- Fixed half of a clamp that holds the lead bundle where it enters a robot's head. The bundle below it flexes as the head nods ±12 degrees; no movement may reach the plugs above.
- Datum: centre of the lead hole, on the head frame's floor; y rearward, z up.
- The bundle rises on this axis and packs to 8.6 mm. It wears a slit rubber sleeve with a 2.5 mm wall, to be squeezed to 2 mm.
- A loose cap closes from the front at y = 0. Its two M3 screws, at x = ±10.5 and z = 6, reach 6 mm into this part.
- The floor has 3.4 mm holes at (±10.5, 12.5), for screws from below.
- Room: rails at x = ±22; the frame's bend begins at y = 24.8.
- One per robot, 5 a year.

The sleeve gives the seat: 8.6 + 2 x 2 = 12.6 mm, half of it in this block and half in the cap. Its length of 12 mm puts the cap's screws at mid-height.

Screws arrive from two sides, and both need brass M3 inserts in holes 7.5 mm deep. The cap's holes end at y = 7.5 and the floor's begin at 10.5, so 3 mm of plastic stays between them. With 2.5 mm behind the floor's holes, the block is 17 mm deep. It is 30 mm wide, which leaves 2.2 mm between seat and insert hole and 2.5 mm outside.

It is a small solid block with no fine surface, so I print it in PETG on a filament printer, foot up and without supports.

The part in CadQuery (millimetres):

```python
"""Harness block. Stands on the head frame's foot: the fixed half of the clamp at the head.

The origin is on the axis about which the head nods; the brief's datum lies at (0, 24, 38.04)."""

import cadquery as cq

PLATE = 3.04
INSERT_DEEP = 7.5
GRIP_W = 30
GRIP_L = 12
GRIP_SEAT = 12.6
GRIP_PITCH = 21
WEB_TOP = 35
FOOT_TOP = WEB_TOP + PLATE
FOOT_WAY_Y = 24
GRIP_BLOCK, GRIP_SPOTS = 17, [(s * GRIP_PITCH / 2, FOOT_WAY_Y + 12.5) for s in (1, -1)]  # the harness clamp's block, behind the way for the leads
SIDES = (1, -1)
HEAD_GRIP = (0, FOOT_WAY_Y, FOOT_TOP + GRIP_L / 2)

CAP_SEATS = [(0, s * GRIP_PITCH / 2) for s in SIDES]


def insert_holes(workplane, spots, size=3):
    return workplane.pushPoints(spots).circle((size + 1) / 2).extrude(INSERT_DEEP)


def grip_seat():
    """What a harness clamp's fixed half leaves open: the sleeve's seat, and the holes for the cap's inserts."""
    sleeve = cq.Workplane("XY").circle(GRIP_SEAT / 2).extrude(GRIP_L, both=True)
    return sleeve.union(insert_holes(cq.Workplane("ZX"), CAP_SEATS))


grip = (
    cq.Workplane("XY", origin=(0, FOOT_WAY_Y, FOOT_TOP))
    .box(GRIP_W, GRIP_BLOCK, GRIP_L, centered=(True, False, False))
    .edges("|Z and >Y")
    .fillet(3)
    .cut(grip_seat().translate(HEAD_GRIP))
    .cut(insert_holes(cq.Workplane("XY", origin=(0, 0, FOOT_TOP)), GRIP_SPOTS))
)

result = grip
```
